A thin tie is wanted for the point where two beams of a tiny quadcopter cross beneath a motor. It keeps the beams square and gives the motor's seat a flat base.

- Datum: the motor axis, and the flat top of the beams.
- Beams: 0.8 mm thick, crossing at right angles on the axis, each at 45 degrees to the line toward the craft's middle.
- Each beam has tabs 3 mm long and 0.4 mm high, centred 8.4 mm either side of the axis.
- At the crossing both beams rise 1.7 mm over a length of 5 mm and must pass through.
- Above: a seat disc, 8.2 mm across.
- Two 0.4 mm motor leads need a 2 mm way from the axis toward the craft's middle.
- Load: 1.8 N downward on landing, 0.08 N upward in flight.
- Mass matters more than anything else. Forty a year.

Landing load goes through this piece into the beams directly below, so it hardly bends. Its real work is holding the crossing square, and for that a thin sheet with long arms is enough. I laser-cut it from 0.4 mm plywood, the same height as the tabs, so they finish flush.

Two arms, 23 mm long and 4.4 mm wide, follow the beams. Their slots are 3.2 x 1.0 mm, which gives 0.2 mm of play for epoxy. That leaves 1.7 mm of wood beside each slot and 1.5 mm beyond its end. Corners are rounded to 1.2 mm.

The middle widens to an 8.2 mm disc that backs the whole seat. Crossed slots of 5.2 x 1.0 mm let the beams rise through it, and a 2 mm slit runs inward for the leads.

The part in CadQuery (millimetres):

```python
"""Motor cross. Bridges a crossing of the ribs (the beams) on four tabs, and carries the motor's seat."""

import cadquery as cq

WOOD = 0.8                                  # ribs
CROSS_T = 0.4
SLOT_PLAY = 0.2                             # filled by the epoxy
TAB = 3
CROSS_ARM, CROSS_WIDTH, CROSS_CORNER, CROSS_TAB = 11.5, 4.4, 1.2, 8.4
LAP_TAB = (5, 1.7)                          # where the ribs lap they rise through the cross and key the seat ring
COLLAR_D = 8.2
LEAD_GAP = 2


def crossed(bar):
    """The bar along both diagonals."""
    return bar.rotate((0, 0, 0), (0, 0, 1), 45).union(bar.rotate((0, 0, 0), (0, 0, 1), 135))


def keyway():
    """The crossed slots for the ribs' lap tabs, and the slit toward the drone's middle."""
    slot = cq.Workplane("XY").rect(LAP_TAB[0] + SLOT_PLAY, WOOD + SLOT_PLAY).extrude(CROSS_T)
    slit = cq.Workplane("XY").center(-COLLAR_D / 2, 0).rect(COLLAR_D, LEAD_GAP).extrude(CROSS_T)
    return crossed(slot).union(slit)


arm = (
    cq.Workplane("XY")
    .rect(2 * CROSS_ARM, CROSS_WIDTH)
    .extrude(CROSS_T)
    .edges("|Z")
    .fillet(CROSS_CORNER)
)
tab_slots = (
    cq.Workplane("XY")
    .polarArray(CROSS_TAB, 45, 360, 4)
    .rect(TAB + SLOT_PLAY, WOOD + SLOT_PLAY)
    .extrude(CROSS_T)
)

cross = (
    cq.Workplane("XY")
    .circle(COLLAR_D / 2)
    .extrude(CROSS_T)
    .union(crossed(arm))
    .cut(tab_slots)
    .cut(keyway())
)

result = cross
```
